The rear right frame corner of a spraying drone joins two beams, a leg and a folding arm, and passes a 22 mm sleeve that holds the cables and a 10 mm hose. From the arm's axis at the split face (x inboard, y forward, z up, mm), the side beam ends at (69, 103, -23) running forward and the rear beam at (119, 53, -23) running inboard, both 60 × 30 × 2 box; an M8 leg socket 37 across seats at (40, 60, -53), splayed 11.4°; the hose comes in from below at (76, 64); an M5 stud for the tail passes the rear beam's aft face into its spigot at (135, 38, -23); the arm leaves 41° aft of outboard, and its lug with washers fills 45.7 of a 10 mm pin, from 7.7 above the axis down, the pin being 14 thick above, set 35 forward of the arm, leaning 14° outward and folding 126°. Disc springs 20 across under the lower ear draw the pin down with 1.8 kN. It takes 320 N m of lift, 71 N m from the leg and 1.5 kN on an 8 mm latch pin 15 behind the face and 19 up, outdoors; 1,000 a year.

Two beams, a leg and a leaning hinge meet here at odd angles, and cables must pass between them. One hollow A356 investment casting does this without joints; a soluble core forms the inside.

Walls are 3.5 mm, and 2.6 mm round the cable ways in the spigots. The floor is 7 mm, with a thick pad 50 mm across behind the leg's seat, because the leg's moment enters there.

Each beam slides over a 32 mm spigot with 0.4 mm of play a side for adhesive, and two M5 threads hold it square while that cures. The beam's outer section runs on into the corner, so its end has a full face to stop on.

Lift loads the lower ear most: 320 N m over about 70 mm is 4.6 kN. The ear is 14 mm thick, which gives 4,600 / (10 × 14) = 33 MPa under the pin. The ears stand 46 mm apart, 0.3 mm more than the lug and washers. An 8 mm slot lets the latch link swing up, and its end stops the link. The split face, the ears' inner faces, the seats and the bores are machined. They and the spigots are kept free of powder coat: paint and casting tolerance could use up the lug's 0.3 mm, and the adhesive must hold on metal. The program's `stock` thickens only the split face and the leg's seat, so the casting must also get 0.8 mm on each ear's inner face, which leaves them 44.4 mm apart until they are cut. The rest stays as cast under powder coat.

CAD program (build123d, mm):

```python
"""The rear right frame corner. Its origin is the brief's, but x runs out along the arm and y toward the hinge pin.
The layout's own coordinates have the drone's nose toward -y and its right side toward -x."""

import math
from functools import cache
from build123d import *

MOTOR_X, MOTOR_Y, ARM_Z = 794, 812, 803
ARM_SWEEP = 41  # from the x axis
ARM_REACH = 715  # from the hinge's seam to the rotor
PIN_LEAN = 14  # front arms fold aft and down, rear arms forward and up
FOLD = {-1: 120, 1: 126}  # front, rear
BEAM_W, BEAM_H, BEAM_WALL, BEAM_Z = 30, 60, 2, 780
SIDE_X, SIDE_END = 185, 240
CROSS_Y, CROSS_END = 290, 135
CROSS_FACE = CROSS_Y + BEAM_W / 2
SPIGOT_L, SPIGOT_PLAY, SPIGOT_CHAMFER, SPIGOT_SCREWS = 32, 0.4, 0.8, (8, 24)  # the adhesive fills the play that extruded box section needs
WAY_W, WAY_Z, WAY_R = 20, 15, 6  # cable ways in the spigots
GUSSET_BOLT_X = 119  # here the tail's stud, through the rear beam into its spigot
STUB_L, HOSE_HOLE_AT, HOSE_HOLE_D = 33, (178, 279), 28  # the beams' section runs on into each corner, and the hose comes in through its floor
CORNER_FLOOR, LEG_PAD, LEG_BOSS = 7, (50, 10), (18, 21)  # a corner's floor carries the leg, on a pad that backs the whole seat and runs into the wall
ROOT_EDGE, ROOT_WALL, ROOT_CORE_R = 12, 3.5, 4
CORNER_PLAN, CORNER_Z = [(-46, -16), (-108, -16), (-116, 8), (-100, 28), (-46, 30)], (-43, -3)
NECK_POINTS = [(-62, -14, -7), (-62, 27, -7), (-56, -14, -40), (-56, 27, -40), (-16, -17, 17), (-16, 17, 17), (14, -15, 17), (14, 15, 17),
               (-27, -17, -55), (-27, 14, -55), (6, -17, -36)]
NECK_END, NECK_END_R, NECK_SIDES = 52, 14, 10  # its far end, beyond the seam
ROOT_ROOM = (18, 11)  # the hollow ends at this y and z beside the seam, which leaves metal for the hinge pin and the latch
FORK_DEPTH = 42
PIN_D = 10
PIN_Y = 35
PIN_ENDS = (16, -46)
PIN_PROUD = 0.6
PIN_TOP, PIN_HEAD_D, PIN_SEAT, PIN_SEAT_D = 26, 14, -52, 21  # its thick end slides in the upper ear
EAR_R, EAR_GAP, EAR_FACES, FLANK_FLARE = 12, 0.5, (8, -38), 20  # the ears lie flush with the skin, and the folded flanks meet their shoulders
BRAKE_L = 2.4
PIN_FOOT = PIN_SEAT - BRAKE_L
SOCKET_FLOOR = 22
KEY_SEAT = 29
ROOT_PIN, CAM_PIN = (-15, 19), (45, 43)
LATCH_PIN_D = 8
ROOT_PIN_L = 23
LINK_AF = 6
LINK_SLOT = 8
LINK_STOP = 2.05
LEG_Y = 283
LEG_SPLAY = 11.4
LEG_L = 732
SKID_X = 359
SKID_Z = 32
LEG_SOCKET_D = 37
LEG_SEAT_D = 38
PITCH = {3: 0.5, 4: 0.7, 5: 0.8, 6: 1, 8: 1.25, 16: 1.5}
UP, DOWN = (Align.CENTER, Align.CENTER, Align.MIN), (Align.CENTER, Align.CENTER, Align.MAX)
PX = (1, 0, 0)
PY = (0, 1, 0)
NY = (0, -1, 0)
PZ = (0, 0, 1)


def sin(degrees):
    return math.sin(math.radians(degrees))


def cos(degrees):
    return math.cos(math.radians(degrees))


def facing(point, way):
    """A place whose z axis points that way."""
    return Location(Plane(point, z_dir=way))


def drill(places, d, depth):
    """Holes that go in against the z axis of each place."""
    with Locations(*places):
        Cylinder(d / 2, depth, align=DOWN, mode=Mode.SUBTRACT)


def tap(places, m, depth):
    """Blind threads, with room for the tap's lead."""
    drill(places, m, depth)
    drill(places, m - PITCH[m], depth + 2 * PITCH[m])


def post(places, d, height, mode=Mode.ADD):
    with Locations(*places):
        Cylinder(d / 2, height, align=UP, mode=mode)


def block(x, y, z, mode=Mode.ADD):
    """A box between pairs of coordinates."""
    with Locations((sum(x) / 2, sum(y) / 2, sum(z) / 2)):
        Box(abs(x[1] - x[0]), abs(y[1] - y[0]), abs(z[1] - z[0]), mode=mode)


def outline(points, plane=Plane.XY, r=0):
    """A polygon on a plane. A third number in a point is that corner's own radius."""
    turning = sum(a[0] * b[1] - a[1] * b[0] for a, b in zip(points, [*points[1:], points[0]]))
    with BuildSketch(plane) as sketch:
        Polygon(*[p[:2] for p in (points if turning > 0 else points[::-1])], align=None)
        for x, y, radius in [(*p, r)[:3] for p in points]:
            if radius:
                fillet(sketch.vertices().sort_by_distance((x, y))[0], radius)
    return sketch.sketch


def pebble(points, r):
    """The smallest convex body round these points, grown by that radius."""
    with BuildPart() as part:
        ConvexPolyhedron(points)
        offset(amount=r, kind=Kind.ARC)
    return part.part


def arm_place(sx, sy):
    """The seam of a hinge, with x out along the arm."""
    heading = math.degrees(math.atan2(sy * sin(ARM_SWEEP), sx * cos(ARM_SWEEP)))
    return Pos(sx * MOTOR_X, sy * MOTOR_Y, ARM_Z) * Rot(0, 0, heading) * Pos(-ARM_REACH, 0, 0)


def leg_place(sx, sy):
    """Where a leg's axis meets the skid's, with z up the leg and x outward."""
    return Pos(sx * SKID_X, sy * LEG_Y, SKID_Z) * Rot(0, 0, 90 - 90 * sx) * Rot(0, -LEG_SPLAY, 0)


def spigot_screws(sx, sy):
    return ([facing((sx * (SIDE_X + BEAM_W / 2), sy * (SIDE_END - k), BEAM_Z), (sx, 0, 0)) for k in SPIGOT_SCREWS]
            + [facing((sx * (CROSS_END - k), sy * (CROSS_Y - BEAM_W / 2), BEAM_Z), (0, -sy, 0)) for k in SPIGOT_SCREWS])


def pin_plane(end, height):
    """Square to the hinge pin of a front (-1) or rear (1) arm, with its origin on the pin."""
    return Plane(Rot(0, end * PIN_LEAN, 0) * Pos(0, PIN_Y, height))


def rotated(point, degrees):
    return point[0] * cos(degrees) - point[1] * sin(degrees), point[0] * sin(degrees) + point[1] * cos(degrees)


def in_corner():
    """Takes the frame's corner at -x, +y into the coordinates of its arm."""
    return arm_place(-1, 1).inverse()


def spigot_seats():
    """Where the two beams end, with z pointing into each."""
    return [in_corner() * Location(Plane(point, x_dir=PZ, z_dir=way)) for point, way in (((-SIDE_X, SIDE_END, BEAM_Z), NY), ((-CROSS_END, CROSS_Y, BEAM_Z), PX))]


def leg_seat():
    return in_corner() * leg_place(-1, 1) * Pos(0, 0, LEG_L) * Rot(180, 0, 0)


def spigot_taps():
    """Place and depth of each M5 thread."""
    places = [(p, 14) for p in spigot_screws(-1, 1)] + [(facing((-GUSSET_BOLT_X, CROSS_FACE, BEAM_Z), PY), 10)]
    return [(in_corner() * place * Pos(0, 0, -BEAM_WALL - SPIGOT_PLAY), depth) for place, depth in places]


def root_pin_mouth():
    return facing((ROOT_PIN[0], -KEY_SEAT, ROOT_PIN[1]), NY)


def neck_body(end, wall=0):
    """It swells round the hinge pin, and runs from the corner out past the seam, where hinge_side cuts it off."""
    pin = [tuple(pin_plane(end, w).origin + Vector(0, PIN_PROUD, 0)) for w in PIN_ENDS]
    nose = [(NECK_END, NECK_END_R * cos(a), NECK_END_R * sin(a)) for a in range(0, 360, 360 // NECK_SIDES)]
    return pebble(NECK_POINTS + pin + nose, ROOT_EDGE - wall)


def corner_body(wall=0, floor=0):
    return pebble([(x, y, z) for x, y in CORNER_PLAN for z in (CORNER_Z[0] + floor - wall, CORNER_Z[1])], ROOT_EDGE - wall)


def hinge_side(end, way, stock):
    """All that belongs to the fork (-1) or the knuckle (1): its side of the seam, and the round about the pin."""
    far, flare = 200, FLANK_FLARE * (way > 0)
    foot, tip = [(way * u, v) for u, v in (rotated(p, -flare) for p in ((0, EAR_R), (60, EAR_R)))]
    seam = [(-way * stock, -far), (-way * stock, -EAR_R - 2 * EAR_GAP), (0, -EAR_R - 2 * EAR_GAP)] if stock else [(0, -far)]
    with BuildSketch(pin_plane(end, -far / 2)) as sketch:
        add(outline([(0, 0), foot, tip, (tip[0], far), (way * far, far), (way * far, -far), *seam][::way]))
        Circle(EAR_R)
    with BuildPart() as part:
        extrude(sketch.sketch, far, dir=pin_plane(end, 0).z_dir)
    return part.part


def fold_room(end, way, height):
    """What the other half sweeps out of the fork (-1) or the knuckle (1). Its flank comes to rest on the straight shoulder."""
    turn = FOLD[end] - FLANK_FLARE * (way < 0)
    shoulder = [rotated(p, turn) for p in ((0, EAR_R), (40, EAR_R))]
    with BuildSketch(pin_plane(end, height)) as sketch:
        add(outline([(-way * u, v) for u, v in [(0, 0), *shoulder, (20, 40), (20, 0)]]))
        Circle(EAR_R + EAR_GAP)
    return sketch.sketch


def root_room(end, reach):
    """The neck's hollow, up to that x."""
    with BuildPart() as part:
        extrude(outline([(-40, -80), (ROOT_ROOM[0], -80), (*ROOT_ROOM, ROOT_CORE_R), (-40, ROOT_ROOM[1])], Plane.YZ.offset(reach)), -100)
        block((-100, -FORK_DEPTH + 10), (-60, 60), (-80, 40))
        add(neck_body(end, ROOT_WALL), mode=Mode.INTERSECT)
    return part.part


@cache
def fork_room(end):
    """The hollow that the cables pass, from both spigots to the seam."""
    with BuildPart() as part:
        add([corner_body(ROOT_WALL, CORNER_FLOOR), root_room(end, SOCKET_FLOOR)])
        post([leg_seat() * Pos(0, 0, -LEG_PAD[1])], LEG_PAD[0], 2 * LEG_PAD[1], Mode.SUBTRACT)
        post([leg_seat() * Pos(0, 0, -LEG_BOSS[1])], *LEG_BOSS, Mode.SUBTRACT)
        for seat in spigot_seats():
            with BuildSketch(Plane(seat).offset(-2 * ROOT_WALL)):
                with Locations((-WAY_Z, 0), (WAY_Z, 0)):
                    RectangleRounded(WAY_W, WAY_W, WAY_R)
            extrude(amount=SPIGOT_L + 4 * ROOT_WALL)
            with BuildSketch(Plane(seat).offset(-ROOT_WALL)):
                RectangleRounded(BEAM_H - 2 * ROOT_WALL, BEAM_W - 2 * ROOT_WALL, ROOT_CORE_R)
            extrude(amount=2 * ROOT_WALL - STUB_L)
        post([in_corner() * Pos(-HOSE_HOLE_AT[0], HOSE_HOLE_AT[1], BEAM_Z - BEAM_H / 2 - 6)], HOSE_HOLE_D, 14)
    return part.part


@cache
def fork_casting(end, stock):
    """The frame's corner with the fixed half of its hinge. The beams are bonded and screwed to its two spigots."""
    x, z = ROOT_PIN
    with BuildPart() as part:
        add(neck_body(end) & hinge_side(end, -1, stock))
        add(corner_body())
        post([leg_seat() * Pos(0, 0, -ROOT_WALL)], LEG_SOCKET_D, ROOT_WALL + stock)  # the leaning socket bears on it all round
        for seat in spigot_seats():
            with BuildSketch(Plane(seat)):
                RectangleRounded(BEAM_H, BEAM_W, BEAM_WALL)
            extrude(amount=-STUB_L)
            with BuildSketch(Plane(seat)):
                Rectangle(*[size - 2 * (BEAM_WALL + SPIGOT_PLAY) for size in (BEAM_H, BEAM_W)])
            extrude(amount=SPIGOT_L)
            chamfer(part.faces().sort_by(seat.z_axis)[-1].edges(), SPIGOT_CHAMFER)
        extrude(fold_room(end, -1, EAR_FACES[1]), EAR_FACES[0] - EAR_FACES[1], dir=pin_plane(end, 0).z_dir, mode=Mode.SUBTRACT)
        add(fork_room(end), mode=Mode.SUBTRACT)
        block((x - LINK_STOP, SOCKET_FLOOR), (-LINK_SLOT / 2, LINK_SLOT / 2), (z - LINK_AF / 2, CAM_PIN[1]), Mode.SUBTRACT)  # the slot's end stops the link upright
    return part.part


@cache
def hinge_fork(end):
    """With its pin toward +y."""
    with BuildPart() as part:
        add(fork_casting(end, 0))
        post([pin_plane(end, 0).location], PIN_HEAD_D, 2 * PIN_TOP, Mode.SUBTRACT)
        drill([pin_plane(end, 0).location], PIN_D, -PIN_FOOT)
        drill([pin_plane(end, PIN_SEAT).location], PIN_SEAT_D, 30)
        drill([root_pin_mouth()], LATCH_PIN_D, KEY_SEAT + ROOT_PIN_L / 2 + 1)
        post([leg_seat()], LEG_SEAT_D, 25, Mode.SUBTRACT)
        tap([leg_seat()], 8, 14)
        for place, depth in spigot_taps():
            tap([place], 5, depth)
    return part.part


result = hinge_fork(1)
```
